Please design the support for five thin cables on the side wall of the saw's electrical bay. Together they make a bundle of about 15 mm. Some come from the bay's ceiling, 1,366 mm above the floor, the others join from two fans on the same wall. All go down to a last tie at 530 mm, and turn off to their terminals below it. They need a tie at least every 150 mm, and must stay out of the fans' air.

The fans are 135 mm square, centred at 856 and 1,222 mm. Between their edges and the partition at the front of the bay, a strip of wall 57 mm wide is free. The mounting plate for the drives ends 58 mm off the wall.

The wall is 2 mm DC01 sheet, painted after assembly of its fittings, and its outside is in full view. The bay is dry and filtered. The only load is the cables' own weight. Yearly need: 40.

One straight bar can pass both fans, because the free strip runs the whole height. It is an angle of 2 mm DC01, laser-cut and bent once. The same steel as the wall lets its foot be welded on, so no screw head shows outside, and both are painted together.

Foot and flange are 25 mm wide. Foot and bundle side by side take 25 + 15 = 40 mm of the 57 mm strip. The flange stands 25 mm off the wall, well short of the mounting plate at 58 mm.

Seven slots of 20 x 5 mm, 130 mm apart, span 780 mm, which is the way from 1,310 down to 530 mm. A tie goes through a slot and round the flange's free edge, over a land of 9.5 mm, so it can be threaded from the open side. The bar runs on 20 mm past the middle of each end slot and is 820 mm long.

The part in CadQuery (millimetres):

```python
"""Fan lacing bar, drawn lying down: x runs up the wall from the bar's middle, 920 mm above the floor, and y runs off the wall. The web is the foot."""

import cadquery as cq

SKIN = 2
TIE_PITCH = (24, 130)
LACING = (25, 25)
LACE_SLOT = (13, (20, 5))

rows = 7
length = (rows - 1) * TIE_PITCH[1] + 40


def angle_bar(half, flange, web, t):
    """Bent from sheet; the flange's top lies at z = 0 and the web hangs from it at y = 0."""
    return (
        cq.Workplane("YZ", origin=(-half, 0, 0))
        .polyline([(0, 0), (0, -web), (t, -web), (t, -t), (flange, -t), (flange, 0)])
        .close()
        .extrude(2 * half)
        .edges(cq.selectors.NearestToPointSelector((0, 0, 0)))
        .fillet(2 * t)
        .edges(cq.selectors.NearestToPointSelector((0, t, -t)))
        .fillet(t)
    )


lace_slots = (
    cq.Workplane("XY", origin=(0, LACE_SLOT[0], 0))
    .rarray(TIE_PITCH[1], 1, rows, 1)
    .slot2D(*LACE_SLOT[1])
    .extrude(-SKIN)
)

result = angle_bar(length / 2, *LACING, SKIN).cut(lace_slots)
```
